Pupils close the rubber-like TPU tracks of a small robot with these hinge pins, pressing them in by thumb from the outer side and pulling them out again; at 52 a robot, 260,000 are needed a year. The hinge is 26 mm wide: one link has three knuckles bored 2.05 mm, the two outer ones 5.3 mm wide, and the next link has two between them, 4.7 mm wide and bored 2.2 mm, which must swing freely. The track pulls with up to 15 N, the hinge's axis passes 3.5 mm above the floor, and at the top of its loop the track passes a bar of the frame 6.2 mm beyond the inner face.

A quarter of a million a year means heading from wire, here steel C10C in two blows, then nickel plating against damp hands.

The shank is 2.0 mm thick and 26 mm long, so it ends flush with the inner face, away from the frame. It slips through every bore. Only a knurled band under the head holds it: 4 mm long and 2.3 mm across, it is 0.25 mm larger than the outer knuckle's bore and never reaches the knuckles that swing. I estimate 16 N to seat it, which a thumb can give; this is to be tested.

The head is 4.4 mm across and 1.4 mm high. Its edge stays 1.3 mm off the floor, and it stops the pin from working inward. But it gives fingers too little hold to pull against some 16 N: it lies flat on a knuckle 5.2 mm across, so no nail gets under it, and its straight rim is only 0.4 mm high. So the pin is first pushed from its flush end with a 1.5 mm hexagon key, which is 1.7 mm over its corners and passes the 2.05 mm bore. A push of 5 mm outward, away from the frame's bar, frees the 4 mm band, and the pin is then drawn out by its head. This is done on the track's lower run, for at the top of the loop the key's short arm is too long for the 6.2 mm beside the bar. The M3 set screws of the wheel hubs take the same key. I ask the kit's designer to pack one with every robot, and the writer of its instructions to show this step. A small taper at the tip finds the bores. Strength is no concern: 15 N over four shear planes of 3.1 mm² is 1.2 MPa.

CAD program (build123d, mm):

```python
"""Track pin."""

import math
from build123d import *

LINK_W = 26  # the pin ends flush with the inner face, where a 1.5 mm hexagon key pushes it out
PIN_D, PIN_HEAD_D, PIN_HEAD_H = 2, 4.4, 1.4
KNURL_D, KNURL_L = 2.3, 4  # only this band under the head grips, in the outer knuckle: a thumb seats it with about 16 N


def pin_profile():
    """Radius and height round the pin, whose head bears on z = 0."""
    r, head = PIN_D / 2, PIN_HEAD_D / 2
    crown = [(head * math.cos(a), 0.4 + (PIN_HEAD_H - 0.4) * math.sin(a)) for a in map(math.radians, (0, 20, 40, 60, 75))]
    return [(0, -LINK_W), (r - 0.3, -LINK_W), (r, 0.5 - LINK_W), (r, -KNURL_L - 0.4), (KNURL_D / 2, -KNURL_L), (KNURL_D / 2, 0), (head, 0), *crown, (0, PIN_HEAD_H)]


profile = pin_profile()
with BuildPart() as pin:
    with BuildSketch(Plane.XZ):
        with BuildLine():
            Polyline(profile[-1], *profile[:8])
            Spline(*profile[7:], tangents=((0, 1), (-1, 0)))
        make_face()
    revolve(axis=Axis.Z)

result = pin.part
```
